The front half of a driverless vehicle needs an outer skin: 600 mm wide, 130 mm corners, reaching 440 mm ahead of the middle, from 32 to 220 mm above the floor. Distances run forward from the middle, heights from the floor.

A control panel 264 mm wide covers the front from height 56 upward, with M3 screws at (±126, 199) and (±85, 62). On the viewer's right, a charging socket at 230, height 135, needs a 60 x 44 mm opening and M3 screws at ±35 and ±23 round it. Each side is held by M4 screws at 96, heights 107 and 174. Behind each side stands a 2 mm steel panel, which shows where the skin's lower and upper edges are cut away. Low down, the skin lies against the edge of an 8 mm steel floor plate, heights 32 to 40. Four 4 mm steel tabs, made separately, are welded inside the skin and screwed to that plate from below: two at the front, 131 either side of the centre, and one on each side at 270. Lamps shine through both corners at height 200, from 10 to 84 degrees round from the front. A bumper strip that trips at 3 mm is stuck on between heights 28 and 50; its lead enters at the centre, height 43. The electronics inside need air. 200 a year.

The bumper strip needs a firm backing, or the skin would give way before the strip trips. Sheet steel 1.5 mm thick, rolled to the 130 mm corners, provides it together with the floor plate behind. Alone it would not: the strip left under the front opening, 37 mm high and 238 mm long, would bend about 3 mm under 100 N at its middle, as far as the bumper must be pressed to trip. At 200 a year sheet steel also avoids a mould: the openings are laser-cut in the flat, and the holes for clinch nuts are drilled.

The front opening is 13 mm smaller all round than the control panel, which laps over it, and runs out at the top. Eight 4.2 mm holes take clinch nuts for the panel and the socket, since 1.5 mm is too thin for a useful M3 thread. The side holes are 5.5 mm for M4 screws, which allows for scatter in the rolling.

Each corner has a 14 mm high slot for its lamp. Six slanted slots on each side let air through. The lower and upper edges are also cut away at the sides. Cut edges are broken by 0.3 mm where hands may meet them.

CAD program (CadQuery, mm):

```python
"""Front cover. The origin is on the floor under the vehicle's middle; forward is -y, and +x is the viewer's right."""

import math
import cadquery as cq

CLEAR = {3: 3.4, 4: 4.5, 5: 5.5, 6: 6.6, 8: 9.0}
CLINCH_HOLE = {3: 4.2, 4: 5.4}  # for self-clinching nuts
EDGE_BREAK = 0.3  # on cut edges that a hand meets; brushed, as the blank is too large to tumble


def four(x, y):
    """The corners of a rectangle about the origin."""
    return [(x, y), (-x, y), (-x, -y), (x, -y)]


def about(centres, points):
    """A pattern repeated about each centre."""
    return [(cx + x, cy + y) for cx, cy in centres for x, y in points]


BODY_L, BODY_W, BODY_R = 880, 600, 130
CORNER_X, CORNER_Y = BODY_W / 2 - BODY_R, BODY_L / 2 - BODY_R
BASE_Z = 32
SHELL_T, SHELL_TOP, SHELL_SEAM = 1.5, 220, 0.2
UPPER_NOTCH = [(-162, SHELL_TOP), (-124, 180), (124, 180), (162, SHELL_TOP)]
LOWER_NOTCH = [(-214, BASE_Z), (-170, 101), (250, 101), (298, BASE_Z)]
VENTS, VENT_Y, VENT_Z, VENT_STEP, VENT_L, VENT_W, VENT_LEAN = 6, 190, 196, 12, 22, 4.5, 50
LIGHT_Z, LIGHT_H, LIGHT_FROM, LIGHT_TO = 200, 14, 10, 84  # degrees round the corner from the end face
BAND_SCREW_Y, BAND_SCREW_Z = 96, (107, 174)
BEND_R = 2
EDGE_LEAD_Z = 43
EDGE_LEAD_HOLE = 6
CONTROL_W = 264
CONTROL_Z = 56
CONTROL_R = 50
CONTROL_LAP = 13
CONTROL_SCREWS = [(126, 199), (-126, 199), (-85, 62), (85, 62)]
SOCKET_Y = -230
SOCKET_Z = 135
SOCKET_OPENING = (60, 44)
SOCKET_PLATE_SCREWS = four(35, 23)
DECK_TOP = 280


def on_corner(angle, z):
    """A plane on the outside of the right front corner, so many degrees from the end face."""
    out = (math.sin(math.radians(angle)), -math.cos(math.radians(angle)), 0)
    origin = (CORNER_X + BODY_R * out[0], -CORNER_Y + BODY_R * out[1], z)
    return cq.Plane(origin=origin, xDir=(0, 0, 1), normal=out)


def outline(inset=0):
    """The body's plan, so far inside the covers' outer face, at the covers' height."""
    return (
        cq.Workplane("XY", origin=(0, 0, BASE_Z))
        .rect(BODY_W - 2 * inset, BODY_L - 2 * inset)
        .extrude(SHELL_TOP - BASE_Z)
        .edges("|Z")
        .fillet(BODY_R - inset)
    )


def corner_window(start, stop, z, height):
    """A window through the right front corner between two angles, its ends square to the wall."""
    return (
        cq.Workplane("XZ", origin=(CORNER_X, -CORNER_Y, z))
        .moveTo(BODY_R, 0)
        .rect(8 * SHELL_T, height)
        .revolve(stop - start, (0, 0, 0), (0, 1, 0))
        .rotate((CORNER_X, -CORNER_Y, 0), (CORNER_X, -CORNER_Y, 1), start - 90)
    )


def end_cover():
    """The skin round the front end, with its side cut-outs, vents, light slots and screw holes."""
    rear = (
        cq.Workplane("XY")
        .box(2 * BODY_W, BODY_L, 2 * SHELL_TOP, centered=(True, False, False))
        .translate((0, -SHELL_SEAM / 2, 0))
    )
    side_cuts = (
        cq.Workplane("YZ")
        .polyline(UPPER_NOTCH).close()
        .polyline(LOWER_NOTCH).close()
        .pushPoints([(-(VENT_Y + k * VENT_STEP), VENT_Z) for k in range(VENTS)])
        .slot2D(VENT_L, VENT_W, -VENT_LEAN)
        .pushPoints([(-BAND_SCREW_Y, z) for z in BAND_SCREW_Z])
        .circle(CLEAR[5] / 2)
        .extrude(BODY_W, both=True)
    )
    cover = outline().cut(outline(SHELL_T)).cut(rear).cut(side_cuts)

    lights = [
        cq.Workplane(on_corner(angle, LIGHT_Z)).circle(LIGHT_H / 2).extrude(2 * SHELL_T, both=True)
        for angle in (LIGHT_FROM, LIGHT_TO)
    ]
    lights.append(corner_window(LIGHT_FROM, LIGHT_TO, LIGHT_Z, LIGHT_H))
    for light in lights:
        cover = cover.cut(light).cut(light.mirror("YZ"))
    return cover


def control_opening(inset):
    """The control panel from the front: square above, round below."""
    return (
        cq.Workplane("XZ")
        .center(0, CONTROL_Z + inset + DECK_TOP / 2)
        .rect(CONTROL_W - 2 * inset, DECK_TOP)
        .extrude(BODY_L)
        .edges("|Y")
        .fillet(CONTROL_R - inset)
    )


def front_cover_blank():
    socket = (
        cq.Workplane("YZ")
        .center(SOCKET_Y, SOCKET_Z)
        .rect(*SOCKET_OPENING)
        .extrude(BODY_W)
        .edges("|X")
        .fillet(BEND_R)
    )
    front_holes = (
        cq.Workplane("XZ")
        .pushPoints(CONTROL_SCREWS)
        .circle(CLINCH_HOLE[3] / 2)
        .pushPoints([(0, EDGE_LEAD_Z)])
        .circle(EDGE_LEAD_HOLE / 2)
        .extrude(BODY_L)
    )
    side_holes = (
        cq.Workplane("YZ")
        .pushPoints(about([(SOCKET_Y, SOCKET_Z)], SOCKET_PLATE_SCREWS))
        .circle(CLINCH_HOLE[3] / 2)
        .extrude(BODY_W)
    )
    return (
        end_cover()
        .cut(control_opening(CONTROL_LAP))
        .cut(socket)
        .cut(front_holes)
        .cut(side_holes)
    )


blank = front_cover_blank()


def outside(point):
    return math.hypot(max(abs(point.x) - CORNER_X, 0), max(abs(point.y) - CORNER_Y, 0)) > BODY_R - SHELL_T / 2


def drilled(edge):
    return edge.geomType() == "CIRCLE" and math.isclose(2 * edge.radius(), CLINCH_HOLE[3], abs_tol=1e-4)


def tangent(edge):
    """The full-height lines where the flat walls run into the rounded corners."""
    return edge.geomType() == "LINE" and math.isclose(edge.Length(), SHELL_TOP - BASE_Z, abs_tol=1e-3)


def broken(edge):
    """The cut edges along the outer and inner faces, but not those across the sheet's thickness."""
    along_skin = outside(edge.startPoint()) == outside(edge.endPoint())
    return along_skin and not tangent(edge) and not drilled(edge)


result = blank.edges().filter(broken).chamfer(EDGE_BREAK)
```
